We need the sun gear that links two planetary stages: 18 teeth, module 1, 20° pressure angle, 35 N m at peak, 375 rpm, in grease.

Zero is the front face of the first stage's carrier, plus toward the wheel. The carrier has a hexagonal hole, 13 across flats, from -7 to 0. Behind it, a recess takes a large M5 washer and a button screw, which should clamp sun and carrier together without play.

Three planets, 27 teeth and 20 wide, run from 6.9 to 26.9 on a radius of 22.5. The cage that holds them is bored 22. Beyond it, from 28 to 33, a ball bearing with an 8 mm bore guides the sun's tip. The carrier floats 0.5 along the axle, and the sun moves with it.

Our shop hobs teeth but can't grind them. Quantity: 400 a year.

The teeth carry 35,000 / 3 / 9 = 1,300 N at each planet. Over about 19 mm of face that is 220 MPa at the root, so I use 16MnCr5 and case-harden the teeth, leaving the flanks as hobbed.

The toothed part is 20 across and runs from 0 to 27. The necks at both ends lie below the 15.5 root circle, so the hob runs out freely. Chamfers of 0.8 help the teeth into mesh.

Toward the carrier there is a hexagon 13.02 across flats, a light press without play. It ends at -6.7, 0.3 short of the recess's floor. The washer therefore bears on the carrier, and the screw pulls the toothed shoulder tight against its front face. The M5 thread is 8.2 deep.

The tip is ground to 7.97, so it slides in the 8 mm bearing as the carrier floats.

The model, in CadQuery:

```python
"""Second sun. Its origin is the hexagon's free end, so the carrier's front face lies at Z = 6.7; Z points toward the wheel.

Stations (..._AT, ..._TO) count along the axle from the wheel's middle plane; the carrier's front face is at -58."""

import math
import cadquery as cq

PITCH = {3: 0.5, 4: 0.7, 5: 0.8, 6: 1}
EDGE = 0.5  # lead-in on bores, spigots and shaft ends
SLIP = 0.03  # clearance of a spigot or a running fit, taken off the shaft
SNUG = 0.02
PRESSURE_ANGLE = 20
BACKLASH = 0.03
STAGE_2 = dict(module=1, sun=18, sun_addendum=1)
TOOTH_LEAD = 0.8  # chamfer on the ends of all teeth, which slide into mesh
CARRIER_1_AT = -70
CARRIER_1_TO = -58
CARRIER_2_AT = -30
SUN_HEX = 13
SUN_HEX_EDGE = 0.9
SUN_RECESS = 5
SUN_SUNK = 0.3
SUN_THREAD = 8.2
PILOT_BEARING = (8, 16, 5)  # 688-2Z; the sun slides in its inner ring

SUN_AT = CARRIER_1_AT + SUN_RECESS + SUN_SUNK
start = round(CARRIER_1_TO - SUN_AT, 4)  # the teeth run from start to end
end = round(CARRIER_2_AT - 1 - SUN_AT, 4)
shoulder = round(CARRIER_2_AT - SUN_AT, 4)
length = shoulder + PILOT_BEARING[2]


def polar(radius, angle):
    return (radius * math.cos(math.radians(angle)), radius * math.sin(math.radians(angle)))


def tap_drill(size):
    return size - PITCH[size]


def drill_depth(size, thread):
    """Depth of the full diameter under a blind thread."""
    return thread + 1.6 * PITCH[size]


def tapped_hole(size, thread):
    """Solid of a threaded hole that runs up from the origin, with a narrower core that ends in the drill's point."""
    core, depth = tap_drill(size) / 2, drill_depth(size, thread)
    return (
        cq.Workplane("XZ")
        .polyline([
            (0, 0), (size / 2, 0), (size / 2, thread), (core, thread), (core, depth),
            (0, depth + core * math.tan(math.radians(20))),
        ])
        .close()
        .revolve(360, (0, 0), (0, 1))
    )


def radii_of(stage):
    """Root and tip radius of the sun."""
    m, count = stage["module"], stage["sun"]
    return m * (count / 2 - 1.25), m * (count / 2 + stage["sun_addendum"])


def flank(stage, steps=2):
    """One flank from root to tip, as (radius, angle from the tooth's middle)."""
    m, count, alpha = stage["module"], stage["sun"], math.radians(PRESSURE_ANGLE)
    root, tip = radii_of(stage)
    base = m * count / 2 * math.cos(alpha)
    half = (math.pi / 2 - BACKLASH / m) / count + math.tan(alpha) - alpha
    points = []
    for k in range(steps + 1):
        r = base + (tip - base) * k / steps
        roll = math.acos(min(1, base / r))
        points.append((r, math.degrees(half - math.tan(roll) + roll)))
    return [(root, points[0][1])] + points


def gear_outline(stage, z):
    """Involute teeth, the first one on +X."""
    side, pitch = flank(stage), 360 / stage["sun"]
    (root, foot), (tip, land) = side[0], side[-1]
    outline = cq.Workplane("XY", origin=(0, 0, z)).moveTo(*polar(root, -foot))
    for k in range(stage["sun"]):
        middle = k * pitch
        rising = [polar(r, middle - angle) for r, angle in side]
        falling = [polar(r, middle + angle) for r, angle in side]
        outline = (
            outline.lineTo(*rising[1])
            .threePointArc(rising[2], rising[3])
            .threePointArc(polar(tip, middle), falling[3])
            .threePointArc(falling[2], falling[1])
            .lineTo(*falling[0])
            .threePointArc(polar(root, middle + pitch / 2), polar(root, middle + pitch - foot))
        )
    return outline.close()


# Shaft: hexagon end, shoulder and pilot spigot
hex_r = 14.6 / 2
shoulder_r = 10.4 / 2
pilot_r = (PILOT_BEARING[0] - SLIP) / 2
shaft = (
    cq.Workplane("XZ")
    .polyline([
        (0, 0),
        (hex_r - SUN_HEX_EDGE, 0),
        (hex_r, SUN_HEX_EDGE),
        (hex_r, start),
        (shoulder_r, start),
        (shoulder_r, shoulder - EDGE),
        (shoulder_r - EDGE, shoulder),
        (pilot_r, shoulder),
        (pilot_r, length - EDGE),
        (pilot_r - EDGE, length),
        (0, length),
    ])
    .close()
    .revolve(360, (0, 0), (0, 1))
)
around_hex = (
    cq.Workplane("XY")
    .circle(SUN_HEX)
    .polygon(6, (SUN_HEX + SNUG) / math.cos(math.radians(30)))
    .extrude(start)
)

# Teeth, chamfered at both ends
tip = radii_of(STAGE_2)[1]
tooth_ends = (
    cq.Workplane("XZ")
    .polyline([
        (0, start),
        (tip - TOOTH_LEAD, start),
        (tip + 1, start + TOOTH_LEAD + 1),
        (tip + 1, end - TOOTH_LEAD - 1),
        (tip - TOOTH_LEAD, end),
        (0, end),
    ])
    .close()
    .revolve(360, (0, 0), (0, 1))
)
teeth = gear_outline(STAGE_2, start).extrude(end - start).intersect(tooth_ends)

result = shaft.cut(around_hex).union(teeth).cut(tapped_hole(5, SUN_THREAD))
```
